- Walls and roof of a delivery robot's goods compartment, open at the front.
- Datum: the doors' upright axis, floor at z = 0, y to the rear.
- Below: a tub's rim at z 545, half width 205, reaching 200 back and 209 forward.
- Front: goods pass an opening 258 wide, up to z 818.
- Two door leaves turn round it. Up to 60° from ahead, stay within radius 194 at z 620, 182 at 690, 165 at 750 and 150 at 800; from there to 102°, within 4 more.
- Behind: two bars at x ±85 to ±95, from y 200 at z 550, 180 at z 720 and 162 at z 815.
- Above: a door arm at z 827. A fixed 8 mm pin on the axis reaches down to z 822.5 and steadies the roof.
- A long key must pass upward at (±119,−68) and (±119,26).
- Load: knocks from goods. Wiped clean. 1,000 a year.

The doors leave the least room at the top, so the hood tapers from 410 mm wide at its rim to 248 mm at the roof. That taper also lets it slip off a mould's core in one straight pull. It is moulded in ABS with walls of 2.5 mm, enough for a lining that carries no load.

The front half is round, to follow the doors closely. The rear half is squarer and gains volume in the corners that the doors never reach. The opening ends at z 821, just above the visible doorway, with 55 mm corners. Its sides spread by 2° toward the foot, so that they have draft too.

The roof has a hole of 8.2 mm for the pin and four of 9 mm for the key. The foot repeats the tub's outline, and the two are bonded edge to edge.

The part in FreeCAD (millimetres):

```python
"""Liner hood. Walls and roof of the compartment, open toward the leaves. The doors' axis stands at y = -4 here, so each y is 4 less than in the brief."""

import math
import FreeCAD as App
import Part
from FreeCAD import Vector

CAP_SCREWS = [(119, -72, 872), (119, 22, 892)]  # x and y of the key's holes; the third value, a height, has no effect here
DOOR_AXIS_Y = -4
SHELF_Z, SHELF_T = 459.5, 3
TUB_ROWS = [(SHELF_Z + SHELF_T, 188, 186, 188), (465, 193, 191, 193), (470, 197, 195, 198), (480, 199, 197, 201), (545, 205, 200, 209)]
HOOD_ROWS = [TUB_ROWS[-1], (620, 192, 193, 192), (690, 180, 185, 180), (750, 162, 177, 162), (800, 147, 166, 147), (816, 142, 156, 142), (823, 134, 146, 134), (825, 124, 137, 124)]
LINER_WALL, LINER_FULLNESS = 2.5, 3
HOOD_OPENING = (268, 821, 55)  # width, top, corner radius
KEYWAY_D = 9  # holes in the roof, through which the long key passes
TOP_PIN_D = 8


def oval(turn, fullness):
    """Across and forward on a unit oval: fullness 2 is a circle, 6 nearly a square."""
    across, forward = math.sin(math.radians(turn)), math.cos(math.radians(turn))
    size = (abs(across) ** fullness + abs(forward) ** fullness) ** (1 / fullness)
    return across / size, forward / size


def loop(points):
    curve = Part.BSplineCurve()
    curve.interpolate(Points=points, PeriodicFlag=True, Parameters=[float(i) for i in range(len(points) + 1)])
    return Part.Wire([curve.toShape()])


def peg(at, along, d, length, draft=1.0):
    """A round stud or core pin with draft, d across at its start."""
    return Part.makeCone(d / 2, d / 2 + length * math.tan(math.radians(draft)), length, at, along)


def cap_screws():
    return [Vector(side * x, y, z) for x, y, z in CAP_SCREWS for side in (1, -1)]


def liner_point(turn, z, half, back, front):
    ahead = math.cos(math.radians(turn)) > 0
    across, forward = oval(turn, 2 if ahead else LINER_FULLNESS)
    return Vector(half * across, DOOR_AXIS_Y - forward * (front if ahead else back), z)


def liner_body(rows):
    return Part.makeLoft([loop([liner_point(turn, *row) for turn in range(180, 540, 8)]) for row in rows], True, True)


room = [(z - LINER_WALL * share, *[size - LINER_WALL * (1 - share / 2) for size in sizes]) for (z, *sizes), share in zip(HOOD_ROWS, (0.1, 0, 0, 0, 0.1, 0.4, 0.9, 1))]
width, top, corner = HOOD_OPENING
hood = liner_body(HOOD_ROWS).cut(liner_body(room))

low_half = (width + 14) / 2
top_half = low_half - 300 / math.tan(math.radians(88))
profile = Part.makePolygon([
    Vector(-low_half, -40, top - 300),
    Vector(low_half, -40, top - 300),
    Vector(top_half, -40, top),
    Vector(-top_half, -40, top),
    Vector(-low_half, -40, top - 300),
])
opening = Part.Face(profile).extrude(Vector(0, -220, 0))
top_corners = [e for e in opening.Edges if e.BoundBox.YLength > 1 and e.CenterOfMass.z > top - 1]
opening = opening.makeFillet(corner, top_corners)
hood = hood.cut(opening)

down = Vector(0, 0, -1)
hood = hood.cut(peg(Vector(0, DOOR_AXIS_Y, HOOD_ROWS[-1][0] + 1), down, TOP_PIN_D + 0.2, 6))
for at in cap_screws():
    hood = hood.cut(peg(Vector(at.x, at.y, HOOD_ROWS[-1][0] + 1), down, KEYWAY_D, 20))

result = hood
Part.show(result)
```
